The front skirt of a pool cleaner ends in four of these flaps. Each slides on the pool's floor, holds the suction in, and must climb what it meets. Datum: its hinge axis, in mm.

- Hinge: a fixed bar 4.4 across, between two legs 26 apart. It is part of an upper flap, which comes down to it at 28 degrees from the vertical, sloping forward.
- The floor is 21.9 below the axis.
- The flap goes on by hand. It may tip up by 38 degrees and down by 23, and must stop there against the upper flap.
- Flaps stand side by side at 50 pitch.
- It carries a roller, 11 across and 19.2 long, on a pin of 3 × 24, which should meet walls first. Grooves at one end of the pin stand 0.2 over its diameter.
- Ride over square steps of 15; push up to 20 N.
- It must sink by its own weight. Sand and chlorine; 240,000 a year.

Acetal is 1.4 times as heavy as water, slides well on tiles and springs enough for a snap hinge.

The blade is 2.6 mm thick in the middle, 2.1 mm at its side edges, and 49.2 mm wide. It curves down to a sole, then up a 40 degree ramp and round a nose of 9 mm radius, whose centre is 19.8 mm above the floor. A 15 mm step therefore meets a slope that lifts the flap. At its root only the knuckle's 25.4 mm hold it, about 2.5 mm thick. With 20 N at floor level the blade sees 20 × 21.9 / 26 mm³ = 17 MPa there, about a quarter of acetal's yield stress.

The roller sits in a pocket in the nose and stands 1 mm proud of it. Its pin presses into a cheek on each side, through holes of 2.94 mm.

The knuckle is 25.4 mm wide, with 0.18 mm of play round the bar, so that sand doesn't jam it. Its mouth is 3.6 mm and snaps over the 4.4 mm bar. A ridge on its back ends the rise, and a long jaw ends the fall, so the flap can't fold under the machine.

The model, in CadQuery:

```python
"""Front flap. A ski: its ramp lifts the skirt over square steps of up to 18 mm, and the roller, which stands proud of its nose, meets walls first.

The hinge axis is z; up is +y, and forward is -x.
"""

import math
import cadquery as cq

DRAFT, WALL = 0.6, 2.6  # of the mouldings
LEAN = math.tan(math.radians(DRAFT))
PRESS = 0.03  # interference a side of the roller's pin, which its grooves also hold
TYRE_R = 98.5
FLOOR_Z = -46.5
FLAP_X = 24.6
KNUCKLE_X = 12.7
BEAD_R = 2.3
FLAP_L = 31
FLAP_HANG = 28
HINGE_Z = FLOOR_Z - BEAD_R - 0.4
KNEE_R = 4.4
KNEE_BAR_R = 2.2
KNEE_H = TYRE_R + HINGE_Z - FLAP_L * math.cos(math.radians(FLAP_HANG))
KNEE_MOUTH = -38
KNEE_RISE = 38
KNEE_PLAY = 0.18  # a side, so that sand can't jam the knuckle
CURL_Y, CURL_R, CHEEK_X = -28, 12.5, 10
CURL = (CURL_Y, CURL_R - KNEE_H)
BLADE_ROOT, BLADE_BEND = ((0.6, -4), (-1.7, -2.8)), ((-10.6, -17.1), (-12, -14.9))  # on the lower flap's two faces
SKI_ANGLE, SKI_L, SKI_NOSE_R, SKI_RECESS = 40, 15.5, 9, 0.6  # ramp and nose of the front flaps
SKIRT_ROLLER_R, SKIRT_ROLLER_PROUD = 5.5, 1
AXLE_R = 1.5

AXIS = (0, 0), (0, 1)  # of a section's revolution


def polar(r, degrees, centre=(0, 0)):
    return centre[0] + r * math.cos(math.radians(degrees)), centre[1] + r * math.sin(math.radians(degrees))


def arc_centre(a, b, c):
    """The centre of the circle through three points."""
    ax, ay, bx, by = a[0] - c[0], a[1] - c[1], b[0] - c[0], b[1] - c[1]
    aa, bb, det = ax * ax + ay * ay, bx * bx + by * by, 2 * (ax * by - ay * bx)
    return c[0] + (by * aa - ay * bb) / det, c[1] + (ax * bb - bx * aa) / det


def section(centre, degrees, r0, r1, height, lean=LEAN):
    """A wall's drafted section, upright on a ray from the centre. It extrudes clockwise; a negative lean makes a cutter."""
    u, v = polar(1, degrees)
    plane = cq.Plane(origin=(*centre, 0), xDir=(u, v, 0), normal=(v, -u, 0))
    s = lean * height
    return cq.Workplane(plane).polyline([(r0, 0), (r1, 0), (r1 - s, height), (r0 + s, height)]).close()


def beyond(p, q, height):
    """A cutter for a drafted flat from p to q, with the waste on the left."""
    way = math.degrees(math.atan2(q[1] - p[1], q[0] - p[0]))
    return section(polar(-1.5, way, p), way + 90, 0, 4, height, -LEAN).extrude(math.dist(p, q) + 3)


SKI_NOSE = polar(SKI_L, 180 - SKI_ANGLE, polar(CURL_R - SKI_NOSE_R, -90 - SKI_ANGLE, CURL))
SKIRT_ROLLER_AT = polar(SKI_NOSE_R + SKIRT_ROLLER_PROUD - SKIRT_ROLLER_R, 180, SKI_NOSE)


def flap_blade():
    """Half of the lower flap's blade: down from its hinge to the sole, and from a ski's sole up its ramp and round its nose."""
    h, ramp = FLAP_X, -90 - SKI_ANGLE
    face, back = (arc_centre(root, bend, polar(CURL_R - depth, -90, CURL)) for root, bend, depth in zip(BLADE_ROOT, BLADE_BEND, (0, WALL)))
    face_r, back_r = math.dist(face, BLADE_ROOT[0]), math.dist(back, BLADE_ROOT[1])

    # root and curl: their outer faces, then their inner ones
    blade = section(face, -93, 26, face_r, h).revolve(73, *AXIS)
    blade = blade.union(section(CURL, ramp, 8, CURL_R, h).revolve(SKI_ANGLE + 10, *AXIS))
    blade = blade.cut(section(CURL, ramp - 10, 5, CURL_R - WALL, h, -LEAN).revolve(SKI_ANGLE + 30, *AXIS))
    blade = blade.cut(section(back, -93.5, 24, back_r, h, -LEAN).revolve(80, *AXIS))
    blade = blade.cut(beyond(BLADE_ROOT[1], BLADE_ROOT[0], h))

    # ramp and nose
    nose = section(SKI_NOSE, 90, SKI_NOSE_R - WALL, SKI_NOSE_R, h).revolve(180 - SKI_ANGLE, *AXIS)
    nose = nose.cut(beyond(polar(SKI_NOSE_R, 95, SKI_NOSE), polar(SKI_NOSE_R - WALL, 95, SKI_NOSE), h))
    return blade.union(section(CURL, ramp, CURL_R - WALL, CURL_R, h).extrude(SKI_L)).union(nose)


def flap_knuckle():
    """Half of the knuckle. It snaps over the upper flap's bar. Against that flap its ridge ends the rise, and its long jaw the fall, so that it can't fold under the inlet."""
    h, hinge, core = KNUCKLE_X, (0, 0), 1.5
    bore, ridge = KNEE_BAR_R + KNEE_PLAY, 104 - FLAP_HANG + KNEE_RISE
    jaw, heel = math.degrees(math.asin((KNEE_BAR_R - 0.4) / bore)), polar(KNEE_R, KNEE_MOUTH + 90)
    tip = polar(6, KNEE_MOUTH, heel)
    chin = polar(1.6, KNEE_MOUTH - 90, tip)
    ridge_foot = ridge + math.degrees(math.acos(KNEE_R / (KNEE_R + 1.5)))

    short_jaw = section(hinge, ridge_foot, core, KNEE_R, h).revolve(300 - ridge_foot, *AXIS)
    short_jaw = short_jaw.cut(beyond(polar(bore, KNEE_MOUTH - jaw), polar(KNEE_R, KNEE_MOUTH - 36), h))
    stop = section(hinge, ridge_foot, core, KNEE_R, h).extrude(4.6)
    stop = stop.cut(beyond(polar(KNEE_R + 1.5, ridge), polar(KNEE_R, ridge), h))
    crown = section(hinge, KNEE_MOUTH + 90, core, KNEE_R, h).revolve(73, *AXIS)
    long_jaw = section(hinge, KNEE_MOUTH + 90, core, KNEE_R, h).extrude(7)
    long_jaw = long_jaw.cut(beyond(tip, chin, h)).cut(beyond(chin, polar(bore, KNEE_MOUTH + jaw), h))

    bar = cq.Workplane(obj=cq.Solid.makeCone(bore, bore + LEAN * h, h))
    return short_jaw.union(stop).union(crown).union(long_jaw).cut(bar)


def roller_housing():
    """Half of the roller's housing, behind the nose."""
    (y, z), r, h = SKIRT_ROLLER_AT, SKIRT_ROLLER_R + 2.9, CHEEK_X + 2.3
    nose_r = SKI_NOSE_R - WALL / 2
    housing = section(SKIRT_ROLLER_AT, -110, 1, r, h).revolve(110, *AXIS)
    housing = housing.cut(beyond(polar(r, -74, (y, z)), polar(nose_r, -90 - SKI_ANGLE, SKI_NOSE), h))
    housing = housing.union(section(SKI_NOSE, 90, 0.2, nose_r, h).revolve(125, *AXIS))
    housing = housing.union(section(SKIRT_ROLLER_AT, 0, 4, r, h).extrude(-8))
    return housing.cut(beyond(polar(nose_r, 95, SKI_NOSE), (y + r, z + 5.5), h))


def flap_window():
    """What is cut from the middle of the ski: the roller's pocket, with its back wall and lip, and a shallow recess in the ramp."""
    (y, z), r, front, top = SKIRT_ROLLER_AT, SKIRT_ROLLER_R + 0.7, SKI_NOSE[0] - SKI_NOSE_R - 1, SKI_NOSE[1] + SKI_NOSE_R + 1
    sole = polar(CURL_R - SKI_RECESS, -90 - SKI_ANGLE, CURL)
    lip, heel = (y, sole[1] + (sole[0] - y) * math.tan(math.radians(SKI_ANGLE))), polar(-6, 180 - SKI_ANGLE, sole)
    window = (
        cq.Workplane("XY", origin=(0, 0, -FLAP_X))
        .moveTo(front, top)
        .lineTo(y + r + 3, top - 0.2)
        .lineTo(y + r + 3, z + 5)
        .lineTo(y + r, z + 4.9)
        .lineTo(y + r, z)
        .threePointArc(polar(r, -45, (y, z)), (y, z - r))
        .lineTo(*lip)
        .lineTo(*heel)
        .lineTo(front, heel[1] - 0.3)
        .close()
        .extrude(2 * FLAP_X)
    )
    wide, narrow = CHEEK_X + LEAN * (y - front), CHEEK_X + LEAN * y
    flare = (
        cq.Workplane("XZ", origin=(0, KNEE_H, 0))
        .polyline([(front, wide), (0, narrow), (0, -narrow), (front, -wide)])
        .close()
        .extrude(2 * KNEE_H + 5)
    )
    return window.intersect(flare)


half = flap_blade().union(flap_knuckle()).union(roller_housing())
flap = half.union(half.mirror("XY"))
pin = cq.Workplane("XY", origin=(*SKIRT_ROLLER_AT, -CHEEK_X - 3)).circle(AXLE_R - PRESS).extrude(2 * (CHEEK_X + 3))

result = flap.cut(flap_window()).cut(pin)
```
